A 14 kg supercapacitor module has to stand clear of the aluminium deck below it, because 6 mm air tubes and 4 mm signal leads cross underneath in layers. They need 25 mm of free height.

The module stands on two flat feet, each 40 mm wide, 248 mm long and 6 mm thick. Measured from the middle of a foot, each has two holes for M8 bolts, 112 mm to either side. The bolts continue through the 4 mm deck into the frame. Design the support under one foot. It must not chafe the tubes and leads that touch it, and it should give the warm module no broad metal path to the deck. Vehicle use, outdoors in dry weather; two a year.

This is a spacer with two holes, so it should come from stock with as little work as possible. I saw it from acetal flat bar, 40 × 30 mm, to 248 mm long, and drill two 9 mm holes 224 mm apart.

The 30 mm height gives the tubes and leads their 25 mm with some to spare. Width and length match the foot, so it is carried all along. The bolts' clamping force stays near the holes, though: an 18 mm bolt flange, through the 6 mm foot, presses on a circle of about 30 mm, or 600 mm². The usual 25 N m for M8 would clamp with some 16 kN, or 26 MPa, and the plastic would creep and slacken the bolts. So tighten them to 10 N m only, for about 6 kN, or 10 MPa. Even if half of that fades, the four bolts, at a friction of 0.2, hold the module against 2.4 kN sideways, 17 times its weight. The module's own weight, 69 N on each support, hardly counts.

Acetal is smooth enough not to chafe the leads and conducts little heat. The steel bolts still join foot and frame, so I don't count it as electrical isolation.

CAD program (build123d, mm):

```python
"""Plinth. Holds the supercapacitor module clear of the deck and slows its heat; it is no electrical isolation."""

from build123d import *

CLEAR = {3: 3.4, 4: 4.5, 5: 5.5, 6: 6.6, 8: 9, 10: 11, 12: 13}
CAPACITOR_LUGS = 112
PLINTH = (40, 248, 30)
UP = Vector(0, 0, 1)
CUT = Mode.SUBTRACT
SIDES = (-1, 1)


class Rod(BasePartObject):
    """A cylinder from a point along a direction."""

    def __init__(self, start, way, d, length, mode=Mode.ADD):
        super().__init__(Solid.make_cylinder(d / 2, length, Plane(start, z_dir=way)), mode=mode)


class Block(BasePartObject):
    """A box between limits in x, y and z; one number stands for that width about the middle. Its edges along one axis may be round."""

    def __init__(self, x, y, z, radius=0, along=Axis.Z, mode=Mode.ADD):
        limits = [sorted(v) if isinstance(v, tuple) else (-v / 2, v / 2) for v in (x, y, z)]
        box = Solid.make_box(*(b - a for a, b in limits), Plane(tuple(a for a, _ in limits)))
        super().__init__(box.fillet(radius, box.edges().filter_by(along)) if radius else box, mode=mode)


def drilled(points, d, z, depth):
    """Holes along z in the part that is being built."""
    with Locations(*points):
        Rod((0, 0, z), UP, d, depth, CUT)


with BuildPart() as plinth:
    Block(*PLINTH[:2], (0, PLINTH[2]))
    drilled([(0, e * CAPACITOR_LUGS) for e in SIDES], CLEAR[8], 0, PLINTH[2])

result = plinth.part
```
